- The upper half of a clamp that holds a helicopter's tail tube. Two clamps stand 105 mm apart.
- Datum: the tube's axis.
- Tube: aluminium, 40 mm outside, wall 0.8 mm. At the front clamp it has a 3.2 mm hole in its top, for a pin that stops sliding and turning.
- Lower half: 12 mm thick along the tube. Its top face lies 0.5 mm below the axis, with M4 threads 27 mm to each side.
- Frame plates stand 35 mm to each side.
- Load: up to 470 N sideways from the tail rotor, and about 300 N along the tube from its drive belt.
- Outdoors, with chemical spray. One piece should serve both clamps.
- 600 a year.

The wall is only 0.8 mm, so the clamp must press evenly. The cap's arc fits the tube's 40 mm, and its lower faces stop 0.5 mm above the axis. That leaves a 1 mm gap to the lower half, so the screws close on the tube and not metal on metal.

I make it 12 mm thick to match the lower half. The crown has 6 mm over the tube, enough for an M3 thread whose screw reaches into the tube's hole as the pin. The rear cap gets the same thread and leaves it empty, which keeps one part number.

The ears are 13.5 mm high and end 32 mm out, 3 mm inside the plates. The 4.5 mm fillet beside each ear stops about 0.5 mm short of the M4 head. It is milled from 6061 plate, drilled in a jig and anodised.

CAD program (build123d, mm):

```python
"""Tube cap."""

import math
from build123d import *

Z = Vector(0, 0, 1)
LEFT, RIGHT = SIDES = (1, -1)


def sin(degrees):
    return math.sin(math.radians(degrees))


def cos(degrees):
    return math.cos(math.radians(degrees))


def tan(degrees):
    return math.tan(math.radians(degrees))


CLEAR = {3: 3.4, 4: 4.5, 5: 5.5, 6: 6.6}  # ISO 273 medium
TUBE_D = 40
CLAMP_T = 12
CLAMP_GAP = 0.5
CLAMP_EAR = 14
TUBE_SCREW_Y = 27


def drilled(d, at, way, depth, point=False):
    add(Solid.make_cylinder(d / 2, depth, Plane(at, z_dir=way)), mode=Mode.SUBTRACT)
    if point:
        add(Solid.make_cone(d / 2, 0, d / 2 / tan(59), Plane(Vector(at) + way * depth, z_dir=way)), mode=Mode.SUBTRACT)


def inside_corners(sketch):
    face = sketch.face()
    covered = lambda v: sum(face.is_inside((v.X + 0.2 * cos(a), v.Y + 0.2 * sin(a))) for a in range(7, 360, 15))
    return [v for v in sketch.vertices() if covered(v) > 12]


with BuildPart() as cap:
    with BuildSketch(Plane.YZ) as outline:
        Polygon((-32, CLAMP_GAP), (32, CLAMP_GAP), (32, CLAMP_EAR), (21, CLAMP_EAR), (10, TUBE_D / 2 + 6), (-10, TUBE_D / 2 + 6), (-21, CLAMP_EAR), (-32, CLAMP_EAR), align=None)
        fillet(inside_corners(outline), 4.5)
        Circle(TUBE_D / 2, mode=Mode.SUBTRACT)
    extrude(amount=CLAMP_T / 2, both=True)
    for side in SIDES:
        drilled(CLEAR[4], (0, side * TUBE_SCREW_Y, 0), Z, CLAMP_EAR)
    drilled(3, (0, 0, 0), Z, TUBE_D)

result = cap.part
```
